Behind the fruit crate, a robot's chassis is open to the ground. It needs a floor there that keeps leaves off the drives and bears a fitter's foot: 800 N at mid-width, spread by a board along its length.

Datum: centre line, at the middle of the cross bar behind the crate; x toward the aisle, y rearward. All bars below are 40 wide with level tops and M6 slots. Side beams run at x ±245, and an end beam at y 568. A 20 mm crate guide stands along the middle of the first cross bar. A 40 mm post rises from the aisle beam at y 173. Two more stand at x ±245, y 568, each with bracket feet reaching 38 mm forward and 38 mm inward. The frame ends at y 588.

Five a year, in damp air; it may have to come out for repairs.

A flat board that rests on the side beams needs no frame of its own. Plywood is light and cheap, and the laser cuts all its notches in one pass; paint keeps the damp out.

The clear span is 450 mm, so 800 N at the middle gives 90 N m. Over the 489 mm between the front edge and the corner notches, 8 mm board sees 90,000 / 5,216 = 17 MPa. Birch plywood breaks at about 40 MPa along its face grain, so order birch, and cut the board with that grain running across the robot, from beam to beam.

It is 512 mm wide, so it bears on 31 mm of each beam. The front edge at y 11 clears the crate guide by 1 mm and still rests on the cross bar. One notch passes the aisle post. The rear corners step round posts and brackets, with 10 mm left beyond the bracket feet for fitting.

Six 6.6 mm holes lie over the slots, four at the sides and two at the rear, so it unscrews from above.

CAD program (CadQuery, mm):

```python
"""Rear deck. Its underside is z = 0, and y = 742 here is the brief's y 0."""

import cadquery as cq

SIDES = (1, -1)  # aisle side, crop side
BRACKET = {40: (38, 28, 5, 20, 6), 20: (20, 17, 3, 12, 5)}  # leg, width, wall, hole from the corner, screw
POST_X = 245
BAY = 2 * POST_X - 40  # clear width between the posts
FRONT_Y = -265
REAR_Y = 1330
END_BEAM_YS = (FRONT_Y + 20, REAR_Y - 20)
DECK_BAR_YS = (120, 742)
REAR_DECK_T = 8
REAR_DECK_X = POST_X + 11
REAR_DECK_HOLES = [(a * POST_X, y) for a in SIDES for y in (790, 1200)] + [(a * 150, END_BEAM_YS[1]) for a in SIDES]
POST_YS = (60, REAR_Y - 20)
MULLION_YS = (500, 915)


def notched_edge(x, notches):
    """Up a deck's edge at x, round what stands on the side beam."""
    inner = BAY / 2 - 1
    return [point for y0, y1 in notches for point in ((x, y0), (inner, y0), (inner, y1), (x, y1))]


front, rear, post, inner, foot = DECK_BAR_YS[1] + 11, REAR_Y - 2, POST_YS[1] - 22, BAY / 2 - 2, BRACKET[40][0] + REAR_DECK_T
corner = [(REAR_DECK_X, post - foot), (inner, post - foot), (inner, post), (inner - foot, post), (inner - foot, rear)]
aisle = [(REAR_DECK_X, front), *notched_edge(REAR_DECK_X, [(MULLION_YS[1] - 22, MULLION_YS[1] + 22)]), *corner]

result = (
    cq.Workplane("XY")
    .polyline(aisle + [(-u, v) for u, v in corner[::-1]] + [(-REAR_DECK_X, front)])
    .close()
    .extrude(REAR_DECK_T)
    .edges("|Z")
    .fillet(3)
    .pushPoints(REAR_DECK_HOLES)
    .circle(6.6 / 2)
    .cutThruAll()
)
```
